- One layer of a servo motor's stator core. The finished core is 63 mm long and has to leave the press as one piece.
- Each core is 125 of these layers and, at its front, one end sheet of the same outline and thickness. The end sheet is pierced with twelve 2.5 mm holes on a 100 circle, which take the next layer's pegs; it has no pegs of its own, so it leaves the end flat and parts one core from the next in the die.
- All sizes are from the motor's axis.
- Outside: shrunk into an aluminium housing bored 121.82 +0.025/0, which needs 0.13 to 0.265 mm of interference.
- Inside: a 72 mm eight-pole rotor with 1 mm of running gap, up to 2,500 rpm, so the field alternates at 167 Hz.
- Twelve coils, one to a tooth, each 34 turns of 1.06 mm wire, laid through the slot mouths.
- End insulators locate by three 2.8 mm pegs on a 114 circle.
- Torque on the core: 18 N m peak.
- Quantity: 750,000 a year.

At 167 Hz a solid core would heat up from eddy currents, so the core is built from 0.5 mm M400-50A. At 750,000 a year a progressive die is the only sensible tool, and it can join the sheets as well. Twelve half-sheared pegs, 2.5 mm across and 0.25 mm high, press into pits in the next sheet, so no weld bridges the layers.

The outside is 122 mm, -0.025/+0.085, which with the housing's limits gives the interference asked for. The bore is 74 mm. Teeth are 13 mm wide with parallel sides, and about 6 mm of yoke is left behind each slot, since a tooth's flux splits two ways there. The slot mouth is 3 mm, wide enough to lay 1.06 mm wire through. The three 3 mm peg holes sit behind teeth, where the yoke is broadest.

CAD program (build123d, mm):

```python
"""Stator sheet."""

import math
from build123d import *

SHEET_T = 0.5
STATOR_D, STATOR_BORE = 122, 74
LOCK_D = 2.5
LOCK_H = 0.25
STATOR_LOCK_PCD = 100
TEETH, TOOTH_W = 12, 13
SLOT_FROM, SLOT_TO, SLOT_MOUTH, SLOT_R, SHOE_R = 40.3, 54.3, 3, 0.8, 0.3
PEG_PCD = 114
PEG_HOLE = 3
STANDING = (Align.CENTER, Align.CENTER, Align.MIN)


def tan(degrees):
    return math.tan(math.radians(degrees))


def turned(point, degrees):
    c, s = math.cos(math.radians(degrees)), math.sin(math.radians(degrees))
    return (point[0] * c - point[1] * s, point[0] * s + point[1] * c)


def ring_of(point, count=4):
    return [turned(point, 360 * k / count) for k in range(count)]


PEG_HOLES = ring_of((0, -PEG_PCD / 2), 3)
STATOR_LOCKS = ring_of((STATOR_LOCK_PCD / 2, 0), TEETH)
HALF_SLOT = 180 / TEETH


def slot_half_width(radius, inset=0):
    """Teeth have parallel sides, so a slot widens outward."""
    return radius * tan(HALF_SLOT) - (TOOTH_W / 2 + inset) / math.cos(math.radians(HALF_SLOT))


def slot_corners(inset=0):
    inner, outer = SLOT_FROM + inset, SLOT_TO - inset
    return [(inner, -slot_half_width(inner, inset)), (outer, -slot_half_width(outer, inset)), (outer, slot_half_width(outer, inset)), (inner, slot_half_width(inner, inset))]


def slot_outline():
    """One slot with its mouth, along +x."""
    with BuildSketch() as slot:
        Polygon(*slot_corners(), align=None)
        fillet(slot.vertices().group_by(Axis.X)[-1], SLOT_R)
        fillet(slot.vertices().group_by(Axis.X)[0], SHOE_R)
        with Locations((STATOR_BORE / 2 - 2, 0)):
            Rectangle(SLOT_FROM - STATOR_BORE / 2 + 3, SLOT_MOUTH, align=(Align.MIN, Align.CENTER))
    return slot.sketch


def stator_plan():
    with BuildSketch() as plan:
        Circle(STATOR_D / 2)
        Circle(STATOR_BORE / 2, mode=Mode.SUBTRACT)
        with PolarLocations(0, TEETH, HALF_SLOT):
            add(slot_outline(), mode=Mode.SUBTRACT)
        with Locations(*PEG_HOLES):
            Circle(PEG_HOLE / 2, mode=Mode.SUBTRACT)
    return plan.sketch


plan = stator_plan()
locks = STATOR_LOCKS

with BuildPart() as sheet:
    extrude(plan, amount=SHEET_T)
    with Locations(*[(x, y, SHEET_T) for x, y in locks]):
        Cylinder(LOCK_D / 2, LOCK_H, align=STANDING)
    with Locations(*locks):
        Cylinder(LOCK_D / 2, LOCK_H, align=STANDING, mode=Mode.SUBTRACT)

result = sheet.part
```
